Please design the left upright of a leaning blanket rack, 20,000 a year. It stands on a level floor, leans 3.5° back towards the wall and ends level, 1727 mm up.

Datum: the middle of the foot, on the upright's axis. Seven rungs, 20 mm square with 4 mm edge radii, come in from the right at 552 mm along the axis and every 182 mm after that. Their ends stop 10 mm short of the axis and must not turn. Each is held by a 5 x 50 mm countersunk screw (10 mm head, 90°) from outside, which must enter the rung by at least 28 mm. A cap covers it: 15 mm flange, 1 mm thick, with a 4 mm stem for a 12 mm hole.

A 30 mm square arm meets the back face, 15 mm behind the axis, centred at 1716 mm. Two 6 x 40 mm dowels, 12 mm apart across the face, go half into each piece.

Worst load: 100 N towards the room at any rung, with the upright held at the floor and 1715 mm up. Stay within 15 mm of the axis on the outer side. Damp towels hang nearby.

The section has to hold a rung end, a sunk screw and two dowels, so I use 30 mm square laminated bamboo bar. It is sawn with parallel 3.5° end cuts, routed for the rung joints, jig-drilled for the dowels and varnished against damp.

Each rung gets a pocket 5 mm deep and 20.5 mm square, which stops it turning and carries its load. From the outer face, a screw with its head flush would enter the rung by only 25 mm. A counterbore 6.5 mm deep brings that to 31.5 mm and leaves 1.2 mm between the cap's stem and the head. The cap's flange lies in a 16 mm recess, 1.3 mm deep, just under the face.

The dowel holes are 21 mm deep, which leaves room for glue and 9 mm of wood in front.

The third rung is the worst place for the tug: 100 × 914 × 801 / 1715 = 43 N·m. On about 4100 mm³ of section left by the holes, that is 10 MPa, low for bamboo.

CAD program (CadQuery, mm):

```python
"""Left rail."""

import cadquery as cq
from math import cos, radians, sin

HEIGHT = 1727
LEAN = 3.5
RAIL = 30  # square stock of rails and arms
EDGE_R = 2  # long edges; the sawn ends are eased in sanding and drawn sharp
RUNG = 20  # square
RUNG_R = 4
RUNG_COUNT = 7
FIRST_RUNG = 552  # along the rail, from the foot
RUNG_PITCH = 182
POCKET_DEPTH = 5  # square pockets keep the rungs from turning, and carry them if a screw slackens
POCKET_PLAY = 0.5  # room for varnish and cutting tolerance
SCREW_D = 5  # countersunk wood screw 5 x 50 with a cross recess
HEAD_D = 2 * SCREW_D
CLEARANCE_D = 5.5
BORE_D = 12  # counterbore of each rung screw; its wall holds the cap
BORE_DEPTH = 6.5  # leaves room between the screw's head and the cap's stem
CAP_D = 15  # cover caps for 12 mm holes, in the bamboo's colour, hide the rung screws
CAP_THICK = 1
CAP_SINK = 0.3  # keeps the cap under the rail's face
CAP_GAP = 0.5  # takes a knife tip, to lift the cap when a screw needs tightening
DOWEL_D = 6  # two glued dowels 6 x 40 in each arm joint
DOWEL_LENGTH = 40
DOWEL_PITCH = 12  # side by side, each in its own fibres and well below the rail's end
DOWEL_DEPTH = DOWEL_LENGTH / 2 + 1
SIN = sin(radians(LEAN))
COS = cos(radians(LEAN))
RAIL_LENGTH = HEIGHT / COS
POCKET = RUNG + POCKET_PLAY
POCKET_R = RUNG_R + POCKET_PLAY / 2
RECESS_D = CAP_D + 2 * CAP_GAP
RECESS_DEPTH = CAP_THICK + CAP_SINK
ARM_Z = HEIGHT - RAIL / 2
ARM_STATION = (ARM_Z + RAIL / 2 * SIN) / COS  # middle of the arm joint, along the rail
RUNG_STATIONS = [FIRST_RUNG + i * RUNG_PITCH for i in range(RUNG_COUNT)]
DOWEL_OFFSETS = [-DOWEL_PITCH / 2, DOWEL_PITCH / 2]

end_rise = RAIL / 2 * SIN / COS  # of the slanted ends, from the rail's axis to its face
rail = (
    cq.Workplane("YZ")
    .polyline([
        (-RAIL / 2, -end_rise),
        (RAIL / 2, end_rise),
        (RAIL / 2, RAIL_LENGTH + end_rise),
        (-RAIL / 2, RAIL_LENGTH - end_rise),
    ])
    .close()
    .extrude(RAIL / 2, both=True)
    .edges("|Z")
    .fillet(EDGE_R)
)

pockets = (
    cq.Workplane("YZ", origin=(RAIL / 2 - POCKET_DEPTH, 0, 0))
    .pushPoints([(0, z) for z in RUNG_STATIONS])
    .rect(POCKET, POCKET)
    .extrude(POCKET_DEPTH)
    .edges("|X")
    .fillet(POCKET_R)
)
rail = rail.cut(pockets)

outer_face = cq.Workplane("ZY", origin=(-RAIL / 2, 0, 0))
bore_floor = cq.Workplane("ZY", origin=(-RAIL / 2 + BORE_DEPTH, 0, 0))
screw_points = [(z, 0) for z in RUNG_STATIONS]
rail = (
    rail.copyWorkplane(outer_face)
    .pushPoints(screw_points)
    .hole(RECESS_D, RECESS_DEPTH)
    .copyWorkplane(outer_face)
    .pushPoints(screw_points)
    .hole(BORE_D, BORE_DEPTH)
    .copyWorkplane(bore_floor)
    .pushPoints(screw_points)
    .cskHole(CLEARANCE_D, HEAD_D, 90, depth=RAIL)
)

rail = (
    rail.copyWorkplane(cq.Workplane("ZX", origin=(0, RAIL / 2, 0)))
    .pushPoints([(ARM_STATION, x) for x in DOWEL_OFFSETS])
    .hole(DOWEL_D, DOWEL_DEPTH)
)

result = rail
```
